A boat's porthole needs a tube that lines a 210 mm hole in a cabin wall 30 to 40 mm thick and gives the lid's rubber an edge to close on; it stands in salt spray, and 2,000 are needed a year. Heights count from the cabin face of the 3 mm flange that is fixed round it (bore 207.4 mm): the shut lid's rubber, with a 5 mm hollow on a 204 mm mean circle, has its free face 4.5 mm up and needs 1.5 mm of squeeze, at up to 6 N per mm of edge, while a wire ledge rolled to suit the bore is fixed in it with its top 12.5 mm down. The screen on that ledge has a rubber body 198 mm across and a 202 mm fin that must bend over in the bore, and outside the wall a loose 3 mm ring (bore 209 mm) slips over the tube, which may end at most 25 mm beyond the wall.

The tube has to be a liner, a drip edge and a sealing face at once. One thickness of 3 mm stainless steel 316 does all three, rolled from strip, seam welded and sized.

At 207 mm outside it clears the wall by 3 mm on the diameter and enters the flange with 0.2 mm all round for welding. At 201 mm inside it bends the screen's fin by 0.5 mm and clears the rubber body.

The edge stands 6 mm above the flange's face, which gives the 1.5 mm squeeze. Both its corners are rounded to 1.2 mm, leaving a 0.6 mm flat that presses into the hollow without cutting the rubber. Even 6 N per mm is only 2 MPa on the 3 mm wall. The edge is faced after welding, because weld heat would pull it out of flat.

The other end lies 54 mm below the flange's face. A 40 mm wall and both rings take 46 mm, and a 30 mm wall leaves 21 mm standing out.

CAD program (OpenSCAD, mm):

```openscad
// Spigot.

$fn = 360;

PLATE_T = 3;
SPIGOT_D = 207;  // passes the standard 8-1/4 in (210) cut-out
SPIGOT_L = 51;  // 2 in long behind the flange
RIM_H = 6;  // the sealing rim stands proud of the flange
RIM_R = 1.2;
DECK = SPIGOT_L + PLATE_T;  // the flange's cabin face; heights of hinge, clamps and shut lid count from it
BORE_R = SPIGOT_D / 2 - PLATE_T;

module wall_profile() {
    hull() {
        translate([BORE_R, 0])
            square([PLATE_T, DECK]);
        for (x = [BORE_R + RIM_R, SPIGOT_D / 2 - RIM_R])
            translate([x, DECK + RIM_H - RIM_R])
                circle(r = RIM_R, $fn = 48);
    }
}

module spigot() {
    rotate_extrude()
        wall_profile();
}

spigot();
```
